- Purpose: push two loose ferrules into a stainless fitting body so that they seal and grip a 12.7 ±0.13 mm tube passing through.
- Measure from the body's end face, outward positive.
- Body thread: 3/4-20 UNEF-2A, full from -8.8 to -1.4, then chamfered at 45° to a 17.2 mm plain end; the body's hexagon begins at -11.6 and must never be touched.
- Rear ferrule, finger-tight: 16.9 mm flange; driving face at 75° to the axis, from 16.6 mm across to 14.0 mm at its heel, which lies at +7.7. It needs centring within about 0.1 mm.
- Front ferrule: 16.6 mm tail ending at +4.6, which lifts up to 0.25 mm a side.
- Motion: 1 1/4 turns past finger-tight, then remakes to the same mark or slightly beyond.
- Load: 26 kN along the axis, with at most 60 N m at the spanner.
- Stays dry, -23 to 204 °C. 10,000 a year.

Torque is the tight limit. Bare stainless on stainless could need over 100 N m and gall, so thread and shoulder are silver plated, which brings the estimate to about 50 N m.

The nut is turned from strain-hardened 316 hexagon bar, with the flats left as drawn. In 7/8 inch bar, 143 mm² remains outside the thread: 182 MPa at 26 kN, against 515 MPa yield. 13/16 inch bar would leave a 0.8 mm wall.

The thread is 9.0 mm long. It starts with 4.3 full turns engaged and still has 0.9 mm of travel left after tightening. The mouth then stands 2.7 mm from the body's hexagon.

Behind a short run-out, the 17.1 mm chamber centres the flange within 0.1 mm a side and gives the front tail its 0.25 mm. The shoulder matches the ferrule's 75° face, and the 13.0 mm hole passes the tube. Thread, chamber and shoulder are cut in one chucking, so they push square.

CAD program (FreeCAD, mm):

```python
"""Tube nut. z runs outward from its mouth, which lies at -7.3 from the body's end face when finger-tight."""

import math

import FreeCAD as App
import Part
from FreeCAD import Vector


def cone_length(small, large, angle):
    """Length of a cone between two diameters; angles are measured from the axis."""
    return (large - small) / 2 / math.tan(math.radians(angle))


TUBE_D = 12.7  # annealed 1/2 inch tube, ASTM A269, within 0.13
BODY_L = 35.0
STUD_D = 19.05
SEAT_D, SEAT_ANGLE = 16.0, 20  # the front ferrule bears deep in this cone, clear of the thin lip
FRONT_L, FRONT_NOSE_D, FRONT_ANGLE = 7.6, 13.9, 12  # slimmer than the seat, so the nose seals first
NOSE_R = 0.3  # burnishes the seat
CAM_D, CAM_ANGLE = 15.0, 45  # rear cone that closes the back ferrule
BACK_L = 3.8
BACK_NOSE_D = 13.5
FLANGE_D = 16.9
HEEL_D = 14.0
DRIVE_ANGLE = 75  # flange and nut shoulder
NUT_L = 17.5
NUT_AF, NUT_AC = 22.23, 25.7  # 7/8 inch hexagon bar, across flats and corners
COLLAR_D, COLLAR_FROM, COLLAR_R = 21.8, 14.6, 0.5
NUT_ANGLE = 60
MOUTH_D = 19.9
NUT_THREAD_L = 9.0  # room for the 1 1/4 turns of pull-up and for remakes
CORE_D, CORE_TO = 17.8, 10.3  # the thread's core and run-out
CHAMBER_D = FLANGE_D + 0.2  # keeps the loose ferrules in line with the tube
NUT_HOLE, HOLE_CHAMFER = TUBE_D + 0.3, 0.3
NUT_AT = 27.7
NOSE_FACE_D = FRONT_NOSE_D - 2 * NOSE_R * math.tan(math.radians(45 - FRONT_ANGLE / 2))
FRONT_AT = BODY_L - NOSE_R - cone_length(NOSE_FACE_D + 2 * NOSE_R / math.cos(math.radians(SEAT_ANGLE)),
                                         SEAT_D, SEAT_ANGLE)
BACK_AT = FRONT_AT + FRONT_L - cone_length(BACK_NOSE_D, CAM_D, CAM_ANGLE)
HEEL_IN_NUT = BACK_AT + BACK_L - NUT_AT
SHOULDER_FROM = HEEL_IN_NUT - cone_length(HEEL_D, CHAMBER_D, DRIVE_ANGLE)
SHOULDER_TO = HEEL_IN_NUT + cone_length(NUT_HOLE, HEEL_D, DRIVE_ANGLE)
CHAMBER_FROM = CORE_TO + cone_length(CHAMBER_D, CORE_D, 45)


def turned(*corners):
    """A turned solid, from the (diameter, z) corners of its half section."""
    points = [Vector(d / 2, 0, z) for d, z in corners]
    section = Part.Face(Part.makePolygon(points + points[:1]))
    return section.revolve(Vector(0, 0, 0), Vector(0, 0, 1), 360)


def hexagon(flats, length):
    """A length of hexagon bar with a corner on the x axis."""
    radius = flats / 2 / math.cos(math.radians(30))
    points = [Vector(radius * math.cos(math.radians(a)), radius * math.sin(math.radians(a)), 0)
              for a in range(0, 360, 60)]
    return Part.Face(Part.makePolygon(points + points[:1])).extrude(Vector(0, 0, length))


def rim(part, d, z):
    """The round edge of that diameter at that height."""
    return [e for e in part.Edges if isinstance(e.Curve, Part.Circle)
            and abs(2 * e.Curve.Radius - d) < 0.01 and abs(e.Curve.Center.z - z) < 0.01]


# chamfered corners and round collar
drop = cone_length(COLLAR_D, NUT_AC, NUT_ANGLE)
outside = turned((0, 0), (COLLAR_D, 0), (NUT_AC, drop), (NUT_AC, COLLAR_FROM - drop),
                 (COLLAR_D, COLLAR_FROM), (COLLAR_D, NUT_L), (0, NUT_L))
outside = outside.makeFillet(COLLAR_R, rim(outside, COLLAR_D, NUT_L))
nut = outside.common(hexagon(NUT_AF, NUT_L))

# thread, run-out, ferrule chamber, driving shoulder and tube hole
bore = turned((0, 0), (MOUTH_D, 0), (STUD_D, (MOUTH_D - STUD_D) / 2), (STUD_D, NUT_THREAD_L),
              (CORE_D, NUT_THREAD_L), (CORE_D, CORE_TO), (CHAMBER_D, CHAMBER_FROM),
              (CHAMBER_D, SHOULDER_FROM), (NUT_HOLE, SHOULDER_TO), (NUT_HOLE, NUT_L - HOLE_CHAMFER),
              (NUT_HOLE + 2 * HOLE_CHAMFER, NUT_L), (0, NUT_L))
nut = nut.cut(bore)

result = nut
Part.show(result)
```
